In a laser welder's chiller, liquid R-410A at up to 42 bar has to get from the lowest tube of the condenser to the filter drier. With the datum at the line's end in the condenser, x toward the cabinet's front, y out of the condenser's tube and z up, the drier's socket faces down and takes the other end at (394, -113, 174) mm; both sockets have a bore of 7.1 mm, take 6 mm of the line and must never leak. Clips for 7 mm tube hold the line at (268, -113, 0), where it runs along x, and at (394, -113, 150), where it is upright, and on its way it must pass between the condenser's side plate, ending at x = 49, and a cable ladder that begins at x = 74; 400 a year.

Both ends of this line are fixed to the cabinet, so it needs no loop to take up movement and can go the shortest way round its neighbours. I bend it from copper tube of 7 x 0.5 mm, which suits clips and sockets and is brazed like the rest of the circuit. At 42 bar the wall sees 4.2 x 7 / (2 x 0.5) = 29 MPa.

The line comes 38 mm out of the condenser, turns forward, and turns back through the gap at x = 63, where it clears the side plate by 10.5 mm and the ladder by 7.5. It then runs forward to a point under the drier and rises straight into it. Up to that riser it stays at the height of the condenser's outlet.

That makes four bends of 90°, all of 15 mm radius, so the tool is never changed. The level run and the riser are straight where the clips grip. Developed, the tube is about 743 mm long.

CAD program (CadQuery, mm):

```python
"""Liquid line."""

from math import cos, radians
import cadquery as cq

TUBE_PITCH = 25
TUBES = 36
LINE_D, LINE_WALL, LINE_BEND, SOCKET = 7, 0.5, 15, 6
CONDENSER_X = -338
CONDENSER_Z = 96
CHEEK_Y = (-180, 130)
TUBE_END_Y = CHEEK_Y[1] + 10
ROW_OFFSET = TUBE_PITCH * cos(radians(30)) / 2
TUBE_AT = [(CONDENSER_X - ROW_OFFSET * (-1) ** k, CONDENSER_Z + TUBE_PITCH * (k + 0.5) / 2) for k in range(TUBES)]
TANK_Y = -65
COIL_R = 70
COIL_PITCH = 20
COIL_TURNS = 9.5
COIL_X = 130
CAPILLARY_PITCH = 4
CAPILLARY_TURNS = 4
COIL_INLET = (COIL_X + COIL_PITCH * COIL_TURNS, TANK_Y + COIL_R)
DRIER_AT, DRIER_Z = (45, COIL_INLET[1] + CAPILLARY_PITCH * CAPILLARY_TURNS), (270, 360)

OUTLET_X, OUTLET_Z = TUBE_AT[0]
LINE_X = -286
LINE_Y = 178
LIQUID_LINE = [(OUTLET_X, TUBE_END_Y - SOCKET, OUTLET_Z), (OUTLET_X, LINE_Y, OUTLET_Z), (LINE_X, LINE_Y, OUTLET_Z), (LINE_X, DRIER_AT[1], OUTLET_Z),
               (*DRIER_AT, OUTLET_Z), (*DRIER_AT, DRIER_Z[0] + SOCKET)]


def from_start(points):
    return [cq.Vector(*p) - cq.Vector(*points[0]) for p in points]


path = cq.Wire.makePolygon(from_start(LIQUID_LINE)).fillet(LINE_BEND)

result = (
    cq.Workplane("ZX")
    .circle(LINE_D / 2)
    .circle(LINE_D / 2 - LINE_WALL)
    .sweep(path)
)
```
